A steered drive wheel hangs under a truck's drive plate on a slewing bearing. The bearing's inner ring stands still and must be held 30 mm below the plate. Design the piece between them, with the ring's top face as datum.

- Inner ring: 90 mm bore, twelve M8 threads on a 112 mm circle.
- Drive plate: underside at +30 mm, 90 mm bore, screws on the same circle from above.
- The bearing's turning outer ring begins at about 148 mm diameter, and a gear with a 160 mm bore turns round the outside.
- A 40 mm shaft coupling spins inside. It accepts only 0.2 mm between the axes of plate and bearing.

It carries 9 kN downward from the truck, and 3.4 kN of braking at floor level, 305 mm below. 200 a year.

Concentricity matters most here, so both ends carry a 5 mm long spigot of 89.96 mm, turned true to each other. Each has 0.04 mm play in its 90 mm bore, well inside the coupling's 0.2 mm. Chamfers of 0.8 mm lead them in.

The body is a ring 30 mm high and 134 mm across, which keeps 7 mm from the turning outer ring. Its 64 mm bore leaves 12 mm round the coupling. Hollow C45 bar needs little cutting for this shape.

Twelve 9 mm through holes let long M8 screws clamp plate, hub and ring in one stack. Braking gives 3.4 × 0.305 = 1.0 kN m, so the most loaded screw sees about 4 × 1,040/(12 × 0.112) = 3.1 kN, far below its preload.

CAD program (CadQuery, mm):

```python
"""Turntable hub."""

import cadquery as cq

LEDGE_Z = 335
TURNTABLE_Z, TURNTABLE, TURNTABLE_PCD = 280, (90, 210, 25), (112, 187)
HUB_D, HUB_BORE, HUB_SPIGOT, SPIGOT_PLAY = 134, 64, 5, 0.04
CLEARANCE = {3: 3.4, 4: 4.5, 5: 5.5, 6: 6.6, 8: 9, 10: 11, 12: 13.5}

TURNTABLE_TOP = TURNTABLE_Z + TURNTABLE[2]

spigot, height, inner = (TURNTABLE[0] - SPIGOT_PLAY) / 2, LEDGE_Z - TURNTABLE_TOP, HUB_BORE / 2
low, high = -HUB_SPIGOT, height + HUB_SPIGOT

hub = (
    cq.Workplane("XZ")
    .polyline([
        (inner, low), (spigot - 0.8, low), (spigot, low + 0.8), (spigot, 0),
        (HUB_D / 2, 0), (HUB_D / 2, height),
        (spigot, height), (spigot, high - 0.8), (spigot - 0.8, high), (inner, high),
    ])
    .close()
    .revolve(360, (0, 0), (0, 1))
)
inner_screws = (
    cq.Workplane("XY")
    .polarArray(TURNTABLE_PCD[0] / 2, 15, 360, 12)
    .circle(CLEARANCE[8] / 2)
    .extrude(height)
)

result = hub.cut(inner_screws)
```
